Inside the base of each breaker pole, a lever on a turning shaft pushes and pulls the rod of the moving contact. Please design the lever.

Datum is the shaft's axis and the lever's mid-plane. The shaft turns 36.9° either side of horizontal, and the rod's pin has to rise 120 mm in that swing. The shaft has a hexagon, 31.96 mm across flats, from −20 to +20 mm. Its corners are turned off to 36 mm in diameter, and two of them lie level in mid-swing. Spacer sleeves, 40 mm in outside diameter, bear against the lever at both ends of it.

The rod ends in a fork with a gap of 16.4 mm and a 16 mm pin. Behind the shaft's axis there are 40 mm to the housing's wall.

The peak torque is estimated at 250 N m, in both directions, over at least 2000 operations. The space is filled with dry SF6 and may cool to −30 °C. Three poles make a breaker, and we build 400 breakers a year.

A rise of 120 mm over ±36.9° needs an arm of 60 / sin 36.9° = 100 mm. Across the arm, the pin then carries 250 N m / 0.1 m = 2.5 kN.

The hub must be 40 mm wide and the arm must fit a 16.4 mm fork. Milled from solid, most of the block would become chips. The lever is therefore investment cast in 42CrMo4. Only the hub's faces, the eye and the hexagon are machined, and it is then blackened.

The arm is 13 mm thick and tapers from the hub toward the eye, as the bending does. At the hub's edge it is 53 mm wide: 2.5 kN × 74 mm / (13 × 53² / 6 mm³) = 30 MPa.

The eye is faced to 16 mm, which leaves 0.2 mm on each side in the fork. The thinner arm keeps its cast surface clear of the fork's cheeks.

The hub is 52 mm in diameter, with over 7 mm of metal outside the hexagon's corners. The widest part behind the axis is 30 mm, which clears the wall.

The part in build123d (millimetres):

```python
"""Inner lever."""

from math import acos, atan2, cos, degrees, dist, radians, sin, tan
from build123d import *

def polar(radius, angle, about=(0, 0)):
    return about[0] + radius * cos(radians(angle)), about[1] + radius * sin(radians(angle))


def heading(start, end):
    return degrees(atan2(end[1] - start[1], end[0] - start[0]))


def across(width, middle=0):
    return middle - width / 2, middle + width / 2


def circle_of(count, diameter, start=0):
    return [polar(diameter / 2, start + 360 * k / count) for k in range(count)]


LEVER_T = 16
PIN_D = 16
INNER_R = 100
HUB_W = 40
MID_HEX = 32
HUB_CORNER = 1
UP = (Align.CENTER, Align.CENTER, Align.MIN)
DOWN = (Align.CENTER, Align.CENTER, Align.MAX)


def outline(*corners, plane=Plane.XY):
    """A closed outline; a third number rounds that corner."""
    if sum(a[0] * b[1] - a[1] * b[0] for a, b in zip(corners, corners[1:] + corners[:1])) < 0:
        corners = corners[::-1]
    points, turns = [Vector(*c[:2]) for c in corners], []
    for corner, before, here, after in zip(corners, points[-1:] + points, points, points[1:] + points[:1]):
        if len(corner) == 2:
            turns.append([here])
            continue
        back, on = (before - here).normalized(), (after - here).normalized()
        half, radius = acos(back.dot(on)) / 2, corner[2]
        turns.append([here + back * radius / tan(half), here + (back + on).normalized() * (radius / sin(half) - radius), here + on * radius / tan(half)])
    edges = []
    for turn, following in zip(turns, turns[1:] + turns[:1]):
        if len(turn) == 3:
            edges.append(Edge.make_three_point_arc(*turn))
        if (turn[-1] - following[0]).length > 1e-6:
            edges.append(Edge.make_line(turn[-1], following[0]))
    return plane * Face(Wire(edges))


def lobes(*circles, z=0):
    """A lever's outline, drawn tight round circles ((x, y), radius) that are listed anticlockwise."""
    pairs = list(zip(circles, circles[1:] + circles[:1]))
    normals = [heading(a, b) - degrees(acos((ra - rb) / dist(a, b))) for (a, ra), (b, rb) in pairs]
    with BuildSketch(Plane.XY.offset(z)) as sketch:
        with BuildLine():
            for ((a, ra), (b, rb)), before, normal in zip(pairs, normals[-1:] + normals, normals):
                CenterArc(a, ra, before, (normal - before) % 360)
                Line(polar(ra, normal, a), polar(rb, normal, b))
        make_face()
    return sketch.sketch


def drill(diameter, depth, *places):
    with Locations(*places):
        Cylinder(diameter / 2, depth, align=DOWN, mode=Mode.SUBTRACT)


def boss(diameter, start, end, at=(0, 0)):
    with Locations((*at, min(start, end))):
        Cylinder(diameter / 2, abs(end - start), align=UP)


def hub_outline(flats, z=0):
    return outline(*[(*corner, HUB_CORNER) for corner in circle_of(6, flats / cos(radians(30)))], plane=Plane.XY.offset(z))


def hub_bore(flats, start, end):
    extrude(hub_outline(flats, start), end - start, mode=Mode.SUBTRACT)


def inner_lever_casting():
    with BuildPart() as part:
        extrude(lobes(((0, 0), 30), ((INNER_R, 0), PIN_D)), LEVER_T / 2 - 1.5, both=True)
        Cylinder(26, HUB_W)
        fillet(part.edges(Select.NEW), 3)
        boss(2 * PIN_D - 4, *across(LEVER_T), (INNER_R, 0))
        fillet(part.edges(Select.NEW), 1)
    return part.part


with BuildPart() as part:
    add(inner_lever_casting())
    hub_bore(MID_HEX, *across(HUB_W))
    drill(PIN_D, LEVER_T, (INNER_R, 0, LEVER_T / 2))

result = part.part
```
